A robot's wheel has a rim split in two across its middle, so that a 16 × 7 - 8 tyre with a tube can be fitted by hand. You design the outer half; 180 are needed a year.

Measure from the joint plane, outwards.
- The inner half lies flat against that plane. It has six M4 holes on a 120 mm circle for screws that keep the halves shut.
- The hub's spigot is 39.95 mm in diameter.
- Two M6 socket heads, 10 mm in diameter, stand 36 mm either side of the axis and reach 2 mm past the plane. They drive the wheel.
- A centre nut with a 56 mm face clamps both halves.
- The tyre's bead sits on 203 mm, with its outer face at 74.5 mm.
- The TR13 valve needs an 11.5 mm hole, and its bent stem must be reachable from outside.

One wheel may carry 2.8 kN and 110 Nm, in mud and water.

The shape is round with an even wall, so it is spun from 4 mm 5052-O sheet, which forms well and resists wet. This soft temper hardens as it is worked; H32 sheet would want bends of 6 mm and could crack. Spinning needs only a form block, which suits 180 a year. Bends have a 4 mm inside radius, and the finished half is drilled, engraved and anodised.

A flat disc lies on the joint plane. Its 40.3 mm hole slides over the spigot, and 10.2 mm holes take the driving heads. At 110 Nm each head pushes with 110 / 0.072 = 1.5 kN, shared with the inner half. On the 6 mm that a head bears on in both discs that is 1,530 / (10 × 6) = 25 MPa, and the soft sheet yields at about 90. The six M4 holes are countersunk, so those screws lie flush.

From the disc the wall runs outwards as a cup of 146 mm inside diameter, which leaves room round the centre nut. It then steps up to the 203 mm bead seat and ends in a flange 231 mm across. The valve hole goes through the cup's wall, 17 mm from the joint, so the stem stands in the open cup.

Between the cup's outside, 154 mm, and the tyre's widest circle, 290 mm, each bar in the tube pushes the halves apart with π/4 × (290² - 154²) × 0.1 = 4.7 kN, so they fly apart if the M4 screws and the nut are undone with air in the tyre. So "LET AIR OUT BEFORE UNDOING" is engraved in 5 mm letters, 0.3 mm deep, on the disc's outer face between the driving heads and the M4 screws. It lies opposite the valve, whose bent stem would hide some of the letters.

CAD program (build123d, mm):

```python
"""Outer rim."""

import math
from dataclasses import dataclass, replace
from build123d import *

TRACK = 560
CLEARANCE = {3: 3.4, 4: 4.5, 5: 5.5, 6: 6.6, 8: 9, 10: 11}
CAP_HEAD = {3: 5.5, 4: 7, 5: 8.5, 6: 10, 8: 13, 10: 16}
CAP = "ISO4762"
SUNK = "ISO10642"
HULL_Y = 165
WHEEL_MID = TRACK / 2 - HULL_Y
RIM_LINE = [(20.15, 2), (75, 2), (75, 30), (86.5, 37), (86.5, 52), (99.5, 59), (99.5, 76.5), (111, 76.5), (113.6, 85.5)]
RIM_T = 4
RIM_BEND = 4
VALVE_Z = 17
VALVE_D = 11.5
HUB_FACE = WHEEL_MID - RIM_T
DRIVE_PEGS, RIM_PCD = [(-36, 0), (36, 0)], 120
WARNING, WARNING_H, WARNING_DEPTH = "LET AIR OUT BEFORE UNDOING", 5, 0.3
WARNING_AT = (48, 225)  # radius and angle of its middle: between driving heads and screws, opposite the valve's stem
X = Vector(1, 0, 0)
Z = Vector(0, 0, 1)
CUT = Mode.SUBTRACT


def polar(r, angle):
    return r * math.cos(math.radians(angle)), r * math.sin(math.radians(angle))


def circle_of(pcd, count, first=0):
    return [polar(pcd / 2, first + k * 360 / count) for k in range(count)]


def facing(point, out, x_dir=None):
    """A place at the point, with its z along out."""
    return Plane(point, x_dir=x_dir, z_dir=out).location


def outline(corners):
    """A closed outline; a corner's third number rounds it, or chamfers it if negative."""
    points = [c[:2] for c in corners]
    clockwise = sum(a[0] * b[1] - a[1] * b[0] for a, b in zip(points, points[1:] + points[:1])) < 0
    with BuildSketch() as sketch:
        Polygon(*(points[::-1] if clockwise else points), align=None)
        for u, v, size in (c for c in corners if len(c) == 3):
            corner = sketch.vertices().sort_by_distance((u, v, 0))[0]
            fillet(corner, size) if size > 0 else chamfer(corner, -size)
    return sketch.sketch


def discs(d, *centres):
    with BuildSketch() as sketch:
        with Locations(*(centres or [(0, 0)])):
            Circle(d / 2)
    return sketch.sketch


def lettering(text, height, r, middle):
    """Capitals of that height round a circle, their feet inwards; the text's middle lies at that angle."""
    arc = Edge.make_three_point_arc(*(Vector(polar(r, middle + k * 90)) for k in (1, 0, -1)))
    with BuildSketch() as sketch:
        Text(text, height / 0.72, path=arc, position_on_path=0.5)  # a capital is 0.72 of the font's size
    return sketch.sketch


def strip(line, t, r):
    """The section of a sheet of thickness t, bent along a centre line with inside radius r."""
    points = [Vector(p) for p in line]
    ways = [(b - a).normalized() for a, b in zip(points, points[1:])]
    left, right = [], []
    for p, before, after in zip(points, ways[:1] + ways, ways + ways[-1:]):
        shift, turn = Z.cross(before + after) * (t / 2 / (1 + before.dot(after))), before.cross(after).Z
        for side, q, inside in ((left, p + shift, turn > 0), (right, p - shift, turn < 0)):
            side.append((q.X, q.Y, r if inside else r + t) if abs(turn) > 1e-6 else (q.X, q.Y))
    return outline(left + right[::-1])


def upright(sketch, z0, z1, mode=Mode.ADD):
    """Extrudes a sketch in x and y."""
    extrude(Plane.XY.offset(z0) * sketch, z1 - z0, dir=Z, mode=mode)


@dataclass(frozen=True)
class Screws:
    """Screws of one size: each spot is under a head, z outwards; grip is the thickness that they clamp. A dowel's spot is its outer end, its grip the length to the joint."""

    standard: str
    d: float
    length: float
    grip: float
    spots: list

    def at(self, *places):
        return replace(self, spots=[place * spot for place in places for spot in self.spots])

    @property
    def both(self):
        """With their mirror images on the other side of y = 0."""
        flip = lambda v: Vector(v.X, -v.Y, v.Z)
        return replace(self, spots=self.spots + [facing(flip(s.position), flip(s.z_axis.direction)) for s in self.spots])


def on_z(z, way, points):
    return [facing((x, y, z), Z * way) for x, y in points]


def clear(*patterns, sink=0, series=CLEARANCE):
    """Clearance holes, countersunk for such heads, or counterbored as deep as sink."""
    low, high = (Align.CENTER, Align.CENTER, Align.MAX), (Align.CENTER, Align.CENTER, Align.MIN)
    for s in patterns:
        with Locations(*s.spots):
            Cylinder(series[s.d] / 2, s.grip + 0.1, align=low, mode=CUT)
            if s.standard == SUNK:
                Cone(s.d / 2, 1.12 * s.d, 0.62 * s.d, align=low, mode=CUT)
            if sink:
                Cylinder(CAP_HEAD[s.d] / 2 + 0.5, sink, align=high, mode=CUT)


PEG_SCREWS = Screws(CAP, 6, 10, 0, on_z(HUB_FACE, 1, DRIVE_PEGS))  # their heads drive the rim
RIM_SCREWS = Screws(SUNK, 4, 16, 2 * RIM_T, on_z(RIM_T, 1, circle_of(RIM_PCD, 6)))  # they keep the halves shut when the wheel is off
VALVE = Rot(0, 0, 45) * facing((RIM_LINE[1][0] + RIM_T / 2, 0, VALVE_Z), -X, Z)
outer = True

with BuildPart() as rim:
    revolve(Plane.XZ * strip(RIM_LINE, RIM_T, RIM_BEND), Axis.Z)
    upright(discs(CAP_HEAD[PEG_SCREWS.d] + 0.2, *DRIVE_PEGS), 0, RIM_T, CUT)
    clear(RIM_SCREWS.at(Pos(0, 0, 0 if outer else RIM_T)))
    if outer:
        with Locations(VALVE):
            Cylinder(VALVE_D / 2, 3 * RIM_T, mode=CUT)
        upright(lettering(WARNING, WARNING_H, *WARNING_AT), RIM_T - WARNING_DEPTH, 2 * RIM_T, CUT)

result = rim.part
```
